- Houses the sliding stem of a suction cup on a sheet lifter.
- The stem is 20 mm in diameter and moves 12 mm each way. It runs in two flanged bronze bushes, one pressed into each end of this part. They are 24 mm outside and 20 mm long, and springs press on their 34 mm flanges.
- An 8 mm steel plate holds the part square to its own face, by welding.
- Beside it runs a 40 mm square arm, whose middle is 40 mm from the stem's axis.
- Worst load: 613 N across the stem, 84 mm in front of this part's front end. The stem must still slide.
- Six per lifter, 1,800 a year; indoors.

The side load acts ahead of both bushes, so their spacing matters most. With a 110 mm tube the bush centres are 90 mm apart. The rear one then takes 613 x 94 / 90 = 640 N and the front one 1,253 N, or 3 MPa on its bore. A 60 mm tube would raise the front load to about 2,050 N, and with it the friction.

I saw the part from round S235 tube, 30 mm outside with a 4 mm wall, which welds well to the plate and passes the arm with 5 mm to spare. After reaming, the wall is 3 mm. That still gives the 34 mm flanges a full ring to sit on.

After welding, a core drill opens the tube's 22 mm bore to 23.7 mm, and a reamer then takes it to 24 mm, right through in one pass. Heat would otherwise pull the seats out of line and make the stem bind. A 0.5 mm chamfer at each mouth starts the bushes.

The model, in CadQuery:

```python
"""Guide tube."""

import cadquery as cq

BUSH_D = 24
LEAD_IN = 0.5
GUIDE_D = 30
GUIDE_L = 110


def round_tube(d, wall, length):
    return cq.Workplane("XY").circle(d / 2).circle(d / 2 - wall).extrude(length)


result = (
    round_tube(GUIDE_D, (GUIDE_D - BUSH_D) / 2, GUIDE_L)  # reamed to take the bushes
    .faces("<Z or >Z")
    .edges(cq.selectors.RadiusNthSelector(0))
    .chamfer(LEAD_IN)
)
```
